- Ties together the ends of a counterweighted lift in a grill's column: one at the head and one at the foot.
- Datum: the column's inner front face, its middle, and the rods' end plane.
- Rods, tapped M8: 218 each side and 47 back; 104 each side and 64.3 back.
- Sprocket shaft: axis 47 back and 26.5 inside the end plane, in flanged bushes of 14 outside diameter and 8 long. Sprocket hubs begin 149.8 out.
- Rubber stops with M6 studs: 205 each side, 21 back.
- Column and back panel are 88 apart. Their screws are M5, at the middle and 200 each side, 13.5 outside the end plane.
- Room: 472 long. The foot beam stands on a floor 23 outside the end plane.
- Load: 275 N on the upper shaft; 250 N sideways from the rods.
- 3,000 a year.

One shape serves head and foot. It is a channel of 3 mm mild steel, 460 long and 88 deep, so its flanges meet the column's front and its back panel. Pressed-in M5 nuts in the flanges take the screws from both sides. The front flange is 23 high, which lets the lower beam stand on the floor.

The shaft needs bearings inside the end plane. I cut two lugs out of the web and fold them the other way, so no bracket has to be welded on and lined up. Each is 28 wide, its outer face 147 out. Beside the 14 mm bush hole 14 x 3 = 42 mm² remain, and half of 275 N makes 3 MPa there.

It is laser cut, folded, drilled and zinc plated. The bush seats are finished after bending, because a fold shifts them more than a running shaft allows.

The model, in CadQuery:

```python
"""Beam.

The origin is at the beam's middle, 44 behind the column's inner front face, on the rods' end plane.
z points outside, away from the rods; as modelled, this is the head beam, and the foot beam is turned over.
beam_y, rod_y, weight_y and buffer_y count from the column's outer face, 1 in front of the inner one.
"""

from math import pi, sin
import cadquery as cq

SIDES, ROW = (-1, 1), (-1, 0, 1)
skin = 1
plate = 3
clear_m6 = 6.6
clear_m8 = 9
clinch_m5 = 6.4
floor_z = 27
column_d = 89
beam_l, beam_w, beam_h, beam_y = 460, column_d - skin, 23, (column_d + skin) / 2
foot_beam_z, head_beam_z, beam_screw_x, beam_screw_rise = floor_z + beam_h, 505, 200, 13.5
rod_l = head_beam_z - foot_beam_z
rod_x = 218
rod_y = 48
pitch = 6
teeth = 18
pitch_r = pitch / 2 / sin(pi / teeth)
chain_x, centres = 164, 67 * pitch
shaft_drop = (rod_l - centres) / 2
bush_d = 14
lug_x, lug_w = chain_x - 17, 28
weight_rod_x = 104
weight_y = rod_y + pitch_r
buffer_y = 22
arm_x = 205

rods = [(s * x, y - beam_y) for x, y in ((rod_x, rod_y), (weight_rod_x, weight_y)) for s in SIDES]
buffers = [(s * arm_x, buffer_y - beam_y) for s in SIDES]
beam_screws = [(k * beam_screw_x, beam_screw_rise) for k in ROW]

y, lug_y = beam_w / 2, rod_y - beam_y
bend = 2 * plate  # outer radius of the folds
root, lug_l = lug_x - bend, shaft_drop + lug_w / 2

channel = (
    cq.Workplane("YZ")
    .moveTo(-y, beam_h)
    .lineTo(-y, bend)
    .tangentArcPoint((bend - y, 0), relative=False)
    .lineTo(y - bend, 0)
    .tangentArcPoint((y, bend), relative=False)
    .lineTo(y, beam_h - 1)
    .lineTo(y - plate, beam_h - 1)
    .lineTo(y - plate, bend)
    .tangentArcPoint((y - bend, plate), relative=False)
    .lineTo(bend - y, plate)
    .tangentArcPoint((plate - y, bend), relative=False)
    .lineTo(plate - y, beam_h)
    .close()
    .extrude(beam_l / 2, both=True)
)

# Two lugs, cut out of the web and folded the other way, carry the shaft
window_l = lug_l + 10
windows = (
    cq.Workplane("XY")
    .pushPoints([(s * (root - 2 + window_l / 2), lug_y) for s in SIDES])
    .rect(window_l, lug_w + 2 * plate)
    .extrude(plate)
)
lug = (
    cq.Workplane("XZ", origin=(0, lug_y + lug_w / 2, 0))
    .moveTo(root - 5, 0)
    .lineTo(root, 0)
    .tangentArcPoint((lug_x - plate, -plate), relative=False)
    .lineTo(lug_x - plate, -lug_l)
    .lineTo(lug_x, -lug_l)
    .lineTo(lug_x, -plate)
    .tangentArcPoint((root, plate), relative=False)
    .lineTo(root - 5, plate)
    .close()
    .extrude(lug_w)
)

bush_holes = (
    cq.Workplane("YZ")
    .center(lug_y, -shaft_drop)
    .circle(bush_d / 2)
    .extrude(lug_x + 1, both=True)
)
rod_holes = cq.Workplane("XY").pushPoints(rods).circle(clear_m8 / 2).extrude(plate)
buffer_holes = cq.Workplane("XY").pushPoints(buffers).circle(clear_m6 / 2).extrude(plate)
screw_holes = cq.Workplane("XZ").pushPoints(beam_screws).circle(clinch_m5 / 2).extrude(beam_w, both=True)

result = (
    channel.cut(windows)
    .union(lug)
    .union(lug.mirror("YZ"))
    .cut(bush_holes)
    .cut(rod_holes)
    .cut(buffer_holes)
    .cut(screw_holes)
)
```
